- Carries at least 3.5 litres of dry sand over a print bed and lets it fall evenly along its length.
- Datum: the axis of a feed screw, 31.8 mm over its flight, that runs the full length.
- Below: a sliding gate, 47 wide and 3 thick, its underside 30 mm under the axis, travels 10 mm lengthwise. It has 48 holes of 6 mm in two rows, 9 mm to either side, at a pitch of 30, the rows staggered by 14.
- On the gate lies a soft seal, 32 wide and 6 high as fitted; the trough holds it.
- End plates 750 mm apart, each with four M5 screws: 52 and 54 mm to the sides at 43 up, and 32 to each side at 24 down.
- A plate's face stands 68 mm to one side, and its screw heads reach to 62. On the other side the gate's push rod, 9.5 mm thick, runs the full length, 50 mm out and 32 under the axis.
- Sand is abrasive and gets everywhere. About 40 a year.

Everything but the holes is the same along 750 mm: hopper, screw channel, seal groove and gate slot. The slot is undercut, and milling it in every piece would cost more than a die. So it is an extruded 6063-T6 section, 122 wide and 93 high, sawn, drilled, and anodised against the sand.

The channel is 36 mm wide and leaves the flight 2 mm. Under it a 2.9 mm floor separates the sand from the seal's groove, 33 mm wide. The 48 outlets of 6 mm go through that floor.

Two lips carry the gate in a slot 48 mm wide. They leave 38 mm open between them for the falling sand, but the gate covers all of that, so sand that passes the seal sideways lies on the gate and can leave only by the slot's corners. The 26 small holes there let it out: 24 mm off the axis and 12 mm deep, they cut into the slot's walls and open 2.25 mm beside the gate. At 22 mm and 6 deep they would reach only 0.25 mm past its edge, about one grain. They are milled, since over the lips half of each lies in the open slot. They stand 60 mm apart and a stroke moves the gate only 10, so some sand stays between them, in the 2.7 mm over the gate. The end screws' threads lie in thickened parts of the section.

It holds about 3.9 litres. The hopper's shoulders slope only 20 and 31°, so some sand stays on them.

The model, in CadQuery:

```python
"""Trough. It runs along y, and z is up. The feed screw's axis lies at x = 166, z = -136; the plate beside the trough is on the -x side."""

import math
import cadquery as cq

PITCH = {5: 0.8}
DRILL_POINT = 140
SIDES = (-1, 1)

THICK = 3.04
AUGER_X = 166
AUGER_Z = -136
TROUGH_END = 375
TROUGH_TOP = -79
GATE_Z = -165.95
GATE_FELT, GATE_FOAM, FOAM_SQUEEZE, FELT_HALF, SLOT_ROOF = 2, 6, 2, 16, -160.2
SEAL_ROOF = round(GATE_Z + THICK + GATE_FELT + GATE_FOAM - FOAM_SQUEEZE, 2)
SEAL_HALF = FELT_HALF + 0.5
RELIEFS = [(AUGER_X + side * 24, y) for y in range(-360, 361, 60) for side in SIDES]  # milled half into the slot's walls, so that they open beside the gate
OUTLETS = [(AUGER_X + side * 9, y + side * 7) for y in range(-345, 346, 30) for side in SIDES]
TROUGH_SCREWS = [(114, -93), (220, -93), (134, -160), (198, -160)]

# Corners (x, z[, radius])
TROUGH_SECTION = [
    (106, TROUGH_TOP), (106, -114, 4), (126, -134, 4), (126, -172, 1), (147, -172), (147, -166), (142, -166), (142, SLOT_ROOF),
    (AUGER_X - SEAL_HALF, SLOT_ROOF), (AUGER_X - SEAL_HALF, SEAL_ROOF), (AUGER_X + SEAL_HALF, SEAL_ROOF), (AUGER_X + SEAL_HALF, SLOT_ROOF),
    (190, SLOT_ROOF), (190, -166), (185, -166), (185, -172),
    (206, -172, 1), (206, -138, 4), (228, -124, 4), (228, TROUGH_TOP), (223, TROUGH_TOP), (223, -84), (213, -87, 2), (213, -99, 2), (223, -102), (223, -118, 4),
    (AUGER_X + 18, -132, 4), (AUGER_X + 18, AUGER_Z - 18, 17.5), (AUGER_X - 18, AUGER_Z - 18, 17.5), (AUGER_X - 18, -132, 4),
    (111, -110, 4), (111, -102), (121, -99, 2), (121, -87, 2), (111, -84), (111, TROUGH_TOP),
]

trough = cq.Workplane("XZ").polyline([p[:2] for p in TROUGH_SECTION]).close().extrude(TROUGH_END, both=True)
for radius in (1, 2, 4, 17.5):
    trough = (
        trough.edges("|Y")
        .filter(lambda e: (round(e.Center().x, 2), round(e.Center().z, 2), radius) in TROUGH_SECTION)
        .fillet(radius)
    )

# Outlets
trough = trough.cut(cq.Workplane("XY", origin=(0, 0, SEAL_ROOF)).pushPoints(OUTLETS).circle(6 / 2).extrude(11))

# Reliefs
trough = trough.cut(cq.Workplane("XY", origin=(0, 0, -172)).pushPoints(RELIEFS).circle(3.5 / 2).extrude(12))

# End screws: M5, 12 deep, with the tap drill's hole beyond the thread
screw, depth = 5, 12
core = round(screw - PITCH[screw] + 0.01, 1) / 2
deep = depth + 4 * PITCH[screw]
point = core * math.tan(math.radians(90 - DRILL_POINT / 2))
tapped = (
    cq.Workplane("XY", origin=(0, -TROUGH_END, 0))
    .polyline([(0, 0), (screw / 2, 0), (screw / 2, depth), (core, depth), (core, deep), (0, deep + point)])
    .close()
    .revolve(360, (0, 0, 0), (0, 1, 0))
)
opposite = tapped.mirror("XZ")
for x, z in TROUGH_SCREWS:
    trough = trough.cut(tapped.translate((x, 0, z))).cut(opposite.translate((x, 0, z)))

result = trough
```
